A gear train runs on the flat outer face of each prong of a robot's wrist and needs a grease-tight lid. Take that face and the big wheel's axis as datum, with x pointing away from the forearm. The wheel is 195 mm over its tips, an idler of 95 turns at x = -140, and a pinion of 65 at x = -215. The gears rise to 43, and the screw heads on their axes to 48.3. Round the wheel's axis lies a reducer flange, 230 across. The face is 144 in radius about the wheel's axis and 61 about the pinion's. It has nine M6 threads: five on a 266 circle at 0, ±55 and ±110°, and four at (-150, ±83) and (-245, ±42). The semi-fluid grease must be changed without taking the lid off. The wrist swings, so weight counts. Sixty are needed a year.

The lid is a deep, closed shell of uneven outline. At sixty a year a sand casting suits it, and A356 keeps it light at the end of the arm.

The outline wraps two circles, of 142 and 61 radius, and so doesn't overhang the prong's face. Inside, the room is 120 in radius at the wheel, which clears the 230 flange by nearly 5. It is 50 deep, 1.7 above the highest screw heads. Walls and roof are about 7 thick, and the whole stands 57 high.

A flange about 15 wide surrounds the shell and carries nine 6.6 holes. Its cast top isn't flat, so spot faces of 11 leave 8 mm under each screw head. The joint face is milled for sealant.

Two M10 ports lie in the roof at opposite ends, so grease goes in at one and air or old grease leaves by the other. Bosses inside give their threads 12 mm.

CAD program (FreeCAD, mm):

```python
"""Prong cover."""

import math
import FreeCAD as App
import Part
from FreeCAD import Vector

Z = Vector(0, 0, 1)
SIDES = (1, -1)
DRAFT = 1.2
CLEAR = {6: 6.6}


def belt(circles, z):
    """A wire drawn anticlockwise round circles (x, y, radius); a negative radius is a hollow."""
    normals = []
    for (x0, y0, r0), (x1, y1, r1) in zip(circles, circles[1:] + circles[:1]):
        normals.append(math.atan2(y1 - y0, x1 - x0) - math.acos((r0 - r1) / math.hypot(x1 - x0, y1 - y0)))
    turns = []
    for k, (x, y, r) in enumerate(circles):
        sweep = (normals[k] - normals[k - 1]) % math.copysign(math.tau, r)
        angles = [normals[k - 1] + sweep * t for t in (0, 0.5, 1)]
        turns.append([Vector(x + r * math.cos(a), y + r * math.sin(a), z) for a in angles])
    edges = []
    for turn, following in zip(turns, turns[1:] + turns[:1]):
        edges.append(Part.Arc(*turn).toShape())
        edges.append(Part.LineSegment(turn[-1], following[0]).toShape())
    return Part.Wire(edges)


BEVEL_X = -215  # the pinion's axis, from the big wheel's
CAP_HOLES = [Vector(-150, side * 83, 0) for side in SIDES]
CAP_HOLES += [Vector(-245, side * 42, 0) for side in SIDES]
CAP_HOLES += [
    Vector(133 * math.cos(math.radians(a)), 133 * math.sin(math.radians(a)), 0)
    for a in (-110, -55, 0, 55, 110)
]
CAP_FLANGE, CAP_SPOT, CAP_H = 8, 1.5, 57  # the flange under the screws, and the depth of their spot faces
CAP_PORTS = [Vector(-172, 34, CAP_H), Vector(88, -40, CAP_H)]


def prong(grow=0, z=0):
    return belt([(0, 0, 142 + grow), (BEVEL_X, 0, 61 + grow)], z)


def boss(z, grow, height, edge):
    """A drafted extrusion with a rounded rim."""
    top = z + height
    inset = height * math.tan(math.radians(DRAFT))
    solid = Part.makeLoft([prong(grow, z), prong(grow - inset, top)], True, True)
    rim = [e for e in solid.Edges if e.CenterOfMass.z > top - 0.01]
    return solid.makeFillet(edge, rim)


# The hollow, with the port bosses left standing in its ceiling
room = boss(-2, -22, CAP_H - 5, 6)
room = room.cut(Part.makeCompound([Part.makeCone(13, 11, 12, p, Vector(0, 0, -1)) for p in CAP_PORTS]))

flange = boss(-2, 0, CAP_FLANGE + CAP_SPOT + 2, 2)
cover = flange.fuse(boss(0, -15, CAP_H, 12)).removeSplitter()
cover = cover.cut(room)

# Mill the joint face
cover = cover.cut(Part.makeBox(430, 296, 2, Vector(-67 - 430 / 2, -296 / 2, -2)))

# Screw holes and their spot faces
cover = cover.cut(Part.makeCompound([
    Part.makeCylinder(CLEAR[6] / 2, CAP_FLANGE + CAP_SPOT, p) for p in CAP_HOLES
]))
cover = cover.cut(Part.makeCompound([
    Part.makeCylinder(11 / 2, CAP_SPOT, p + Z * CAP_FLANGE) for p in CAP_HOLES
]))

# Tapped ports
cover = cover.cut(Part.makeCompound([
    Part.makeCylinder(10 / 2, 12, p, Vector(0, 0, -1)) for p in CAP_PORTS
]))

result = cover
Part.show(result)
```
